Needed: 800 propeller centres a year for a drone whose two blades fold. Datum is the motor's flat face, with a 15 mm pilot 2 mm high and four M3 threads, 4.5 mm deep, on a 24 mm circle at 45 degrees to the blade line. The blades turn on M4 pivots 34 mm either side of the axis. Their roots are 22 mm wide and 6 mm thick, have a 0.5 mm washer on each face, and lie with their middle 13 mm above the datum. A separate plate above holds the pivots' upper ends. Blades must stop after folding 90 degrees either way. At full speed each pulls outward with 1.4 kN, and lifts with 42 N about 0.2 m beyond its pivot; in forward flight the lift varies once a turn.

Boss, wings and block lie at different heights but all face up or down, so I mill the hub from 6061 in two set-ups.

The wings are 4 mm thick, with 19 mm ends round the pivots. If one carried all the lift, 8.4 N m at the pivot's hole over 41 mm³ would give 205 MPa; 6061 yields at 240. The upper plate shares this, but fatigue is still to be tested.

Between the roots stands a block 46 mm long. Its ends are 11 mm from the pivots, half a root's width, so a folded blade's flank lands on it at 90 degrees. It is 7 mm high, the root with its washers, and so also carries the plate.

The 15 mm bore centres the hub on the motor. Screw heads sink in 6 mm counterbores to 5.5 mm above the datum, where M3 × 10 screws fill the motor's threads.

The model, in OpenSCAD:

```openscad
/*
Hub. The block between the blades' roots ends their fold.

The motor's flat face, the datum, lies at z = 29.5 (BELL_TOP); z runs up, away from the motor.
*/

$fn = 96;

CLEAR_3 = 3.4;
LEAD_IN = 0.5;
BELL_TOP = 29.5;
PILOT_D = 15;
PROP_CIRCLE = 24;
PIVOT_R = 34;
PIVOT_HOLE = 4.1;
HUB_BOSS_D = 32;
HUB_WING_Z = 35;
HUB_WING = 4;
HUB_END_D = 19;
HUB_BLOCK_WIDTH = 26;
HUB_SCREW_Z = 35;
HUB_COUNTERBORE = 6;
ROOT_THICK = 6;
ROOT_WIDTH = 22;
WASHER_THICK = 0.5;
BLADE_Z = HUB_WING_Z + HUB_WING + WASHER_THICK + ROOT_THICK / 2;
HUB_TOP = BLADE_Z + ROOT_THICK / 2 + WASHER_THICK;
EPS = 0.01;

// A hole down from the origin.
module drill(d, depth) {
    translate([0, 0, -depth])
        cylinder(d = d, h = depth + EPS);
}

// A hole down from the origin, with a lead-in.
module seat(d, depth) {
    drill(d, depth);
    translate([0, 0, -LEAD_IN])
        cylinder(r1 = d / 2, r2 = d / 2 + LEAD_IN + EPS, h = LEAD_IN + EPS);
}

// The plan of a hub's plates: round ends on the blade pivots, joined by tangents to a round middle.
module lozenge(width) {
    hull() {
        circle(d = width);
        for (s = [1, -1])
            translate([s * PIVOT_R, 0])
                circle(d = HUB_END_D);
    }
}

module rounded_rectangle(size, r) {
    offset(r = r)
        square([size[0] - 2 * r, size[1] - 2 * r], center = true);
}

difference() {
    union() {
        translate([0, 0, BELL_TOP])
            cylinder(d = HUB_BOSS_D, h = HUB_WING_Z - BELL_TOP);
        translate([0, 0, HUB_WING_Z])
            linear_extrude(HUB_WING)
                lozenge(HUB_BOSS_D + 4);
        translate([0, 0, HUB_WING_Z + HUB_WING])
            linear_extrude(HUB_TOP - HUB_WING_Z - HUB_WING)
                rounded_rectangle([2 * PIVOT_R - ROOT_WIDTH, HUB_BLOCK_WIDTH], 3);
    }

    translate([0, 0, BELL_TOP])
        rotate([180, 0, 0])
            seat(PILOT_D, HUB_TOP - BELL_TOP + EPS);

    for (angle = [45, 135, 225, 315])
        rotate(angle)
            translate([PROP_CIRCLE / 2, 0, HUB_TOP]) {
                drill(CLEAR_3, HUB_TOP - BELL_TOP + EPS);
                drill(HUB_COUNTERBORE, HUB_TOP - HUB_SCREW_Z);
            }

    for (s = [1, -1])
        translate([s * PIVOT_R, 0, HUB_WING_Z + HUB_WING])
            drill(PIVOT_HOLE, HUB_WING + EPS);
}
```
